The output shaft of a planetary gearhead gathers the force of three planets and hands it to the customer's pulley. Datum: mounting face, rearward positive, in mm.

- Customer: 12 h7 x 18, tip at -24.5, key 4 x 4 x 14, M4 centre thread.
- Two bearings, bore 17: -4 to 6 and 13 to 23, a spacer between them. A 0.2 shim and a 1 mm circlip go in front.
- Planets: 13 across, 16 wide, 12 from the axis, each between two 0.5 washers, on 5 mm pins 23.8 long.
- Sun, 13 across, entering from behind. Its nose runs in a bush 8 x 5 that starts at 23.6.
- The ring's teeth leave a 35.2 bore; the next stage starts at 50.

16 N m, 30 at the peak, reversing; 420 N across the shaft at -12 and 200 N inward. 3,000 a year.

At the peak each planet pushes its pin with 30 / (3 x 0.012) = 833 N. Held at one end, a pin would tilt the gear by about 0.1 mm over its width. So the shaft ends in a cage with a cheek on each side of the planets, 5 mm in front and 3 behind, tied by three posts.

Shaft and cage are one piece, turned from pre-hardened 42CrMo4. No joint has to carry the 30 N m, and the seats are ground without later distortion. The cage is 34 mm across, 0.6 clear of the ring all round.

Three milled pockets, 16 mm wide and 17.2 long, take planets and washers from the side. The pin holes are 4.98 mm, in line through both cheeks, and end in a shoulder with a 3 mm vent.

A 14 mm bore lets the sun in. A 20 mm shoulder stops the rear bearing, and a groove takes the circlip. The weakest section is at the keyway: counted as a 9.5 mm bar with the centre hole, it sees about 185 MPa of shear at the peak.

CAD program (CadQuery, mm):

```python
"""Output shaft."""

import math
import cadquery as cq

LEAD_IN = 0.4
BORE_FIT = 0.005  # k5 seat in a bearing's inner ring
PITCH = {2.5: 0.45, 4: 0.7, 6: 1}
TAP_DRILL = {2.5: 2.05, 4: 3.3}
DRILL_POINT = 140
B6003 = (17, 35, 10, 22.8)
SHAFT_CLIP = {12: (11.5, 1, 1.7, 3.3), 17: (16.2, 1, 2.3, 3.8)}
CLIP_PLAY = 0.1
PILOT_H = 4
OUT_D, OUT_L, OUT_TIP = 12, 18, 24.5
KEY_W, KEY_L, KEYWAY_DEPTH = 4, 14, 2.5
KEYWAY_FIT = 0.03  # P9
KEY_AT = -OUT_TIP + OUT_L / 2
CENTRE_TAP = 10
WEB_AT = B6003[2] - PILOT_H
WEB_L = 7
SHIM_T = 0.2
OUT_SHOULDER_AT = WEB_AT + WEB_L + B6003[2]
OUT_SHOULDER_D, OUT_SHOULDER_L = 20, 1
MODULE = 0.5
SUN_TEETH, PLANET_TEETH, PLANETS = 24, 24, 3
ORBIT = MODULE * (SUN_TEETH + PLANET_TEETH) / 2
PLANET_ANGLES = [90 + k * 360 / PLANETS for k in range(PLANETS)]
PIN_D = 5
CAGE_L = 8
OUTPUT_W = 2 * CAGE_L
OUTPUT_PIN_L = 23.8
PIN_HOLE, PIN_DRILL, PIN_VENT, PIN_SINK, REAMER_SHORT = 4.98, 4.8, 3, 0.1, 0.5
THRUST_T = 0.5
PLANET_PLAY = 0.1
CARRIER_D = 34
CARRIER_BORE = 14
FRONT_CHEEK = 5
OUT_REAR_CHEEK = 3
POCKET_W, POCKET_R, POCKET_FLOOR = 16, 2.8, 3
OUT_POCKET = OUTPUT_W + 2 * (THRUST_T + PLANET_PLAY)
BUSH_D = 8
BUSH_L = 5
BUSH_PROUD = 0.3
BUSH_RECESS = 0.7
OUT_CARRIER_AT = OUT_SHOULDER_AT + OUT_SHOULDER_L + FRONT_CHEEK
OUT_END_AT = OUT_CARRIER_AT + OUT_POCKET + OUT_REAR_CHEEK
BUSH_AT = OUT_CARRIER_AT - BUSH_RECESS + BUSH_PROUD - BUSH_L


def drill_tip(d):
    """The length of a drill's point."""
    return d / 2 / math.tan(math.radians(DRILL_POINT / 2))


def drill_depth(size, tap):
    return tap + 3 * PITCH[size]


def chamfered(points):
    """(diameter, z) along a turned contour; a third number breaks that corner at 45 degrees."""
    out = []
    for k, (d, z, *size) in enumerate(points):
        if not size:
            out.append((d, z))
            continue
        for other in (points[k - 1], points[(k + 1) % len(points)]):
            way = cq.Vector((other[0] - d) / 2, other[1] - z).normalized() * size[0]
            out.append((d + 2 * way.x, z + way.y))
    return out


def turned(points):
    """The contour revolved about z."""
    half_section = [(d / 2, z) for d, z in chamfered(points)]
    return cq.Workplane("XZ").polyline(half_section).close().revolve(360, (0, 0, 0), (0, 1, 0))


def tapped(size, tap, start):
    """A blind tapped hole up from z = start."""
    core, deep = TAP_DRILL[size], start + drill_depth(size, tap)
    return turned([(0, start), (size, start), (size, start + tap), (core, start + tap), (core, deep), (0, deep + drill_tip(core))])


def keyway(d, at, width, length, depth):
    """A round-ended seat for a key, in the top of a shaft."""
    return cq.Workplane("XZ", origin=(0, d / 2, at)).slot2D(length, width - KEYWAY_FIT, 90).extrude(depth)


def cage_cuts(start, length, end, pin_length):
    """A carrier's pockets, open to the rim, and its pin holes, in line through both cheeks; each ends in a shoulder for the pin and a vent."""
    floor = end - PIN_SINK - pin_length
    hole = [(0, end), (PIN_D + 0.6, end), (PIN_HOLE, end - 0.3), (PIN_HOLE, floor + REAMER_SHORT), (PIN_DRILL, floor + REAMER_SHORT), (PIN_DRILL, floor),
            (PIN_VENT, floor), (PIN_VENT, start - FRONT_CHEEK), (0, start - FRONT_CHEEK)]
    cut = (
        cq.Workplane(origin=(POCKET_FLOOR, 0, start + length / 2))
        .box(CARRIER_D / 2, POCKET_W, length, centered=(False, True, True))
        .edges("|X").fillet(POCKET_R)
        .union(turned(hole).translate((ORBIT, 0, 0)))
    )
    return [cut.rotate((0, 0, 0), (0, 0, 1), angle) for angle in PLANET_ANGLES]


OUT_CLIP_AT = -PILOT_H - SHIM_T
OUT_SEAT_D = B6003[0] + BORE_FIT
OUT_SHAFT_SECTION = [(0, -OUT_TIP), (OUT_D, -OUT_TIP, 0.6), (OUT_D, OUT_L - OUT_TIP), (OUT_SEAT_D, OUT_L - OUT_TIP, LEAD_IN), (OUT_SEAT_D, OUT_SHOULDER_AT),
                     (OUT_SHOULDER_D, OUT_SHOULDER_AT), (OUT_SHOULDER_D, OUT_CARRIER_AT - FRONT_CHEEK), (CARRIER_D, OUT_CARRIER_AT - FRONT_CHEEK, LEAD_IN),
                     (CARRIER_D, OUT_END_AT, LEAD_IN), (0, OUT_END_AT)]
SUN_ROOM = [(CARRIER_BORE + 2 * LEAD_IN, OUT_END_AT), (CARRIER_BORE, OUT_END_AT - LEAD_IN), (CARRIER_BORE, OUT_CARRIER_AT - BUSH_RECESS)]
BUSH_HOLE = [(BUSH_D + 0.6, SUN_ROOM[-1][1]), (BUSH_D, SUN_ROOM[-1][1] - 0.3), (BUSH_D, BUSH_AT), (7, BUSH_AT)]
BUSH_DRILL_AT = BUSH_AT - 1.5

groove = (
    cq.Workplane(origin=(0, 0, OUT_CLIP_AT))
    .circle(CARRIER_D / 2)
    .circle(SHAFT_CLIP[17][0] / 2)
    .extrude(-SHAFT_CLIP[17][1] - CLIP_PLAY)
)
bore = turned([(0, OUT_END_AT), *SUN_ROOM, *BUSH_HOLE, (BUSH_HOLE[-1][0], BUSH_DRILL_AT), (0, BUSH_DRILL_AT - drill_tip(BUSH_HOLE[-1][0]))])

shaft = turned(OUT_SHAFT_SECTION).cut(groove).cut(bore)
for cut in cage_cuts(OUT_CARRIER_AT, OUT_POCKET, OUT_END_AT, OUTPUT_PIN_L):
    shaft = shaft.cut(cut)
shaft = shaft.cut(tapped(4, CENTRE_TAP, -OUT_TIP))
shaft = shaft.cut(keyway(OUT_D, KEY_AT, KEY_W, KEY_L, KEYWAY_DEPTH))

result = shaft
```
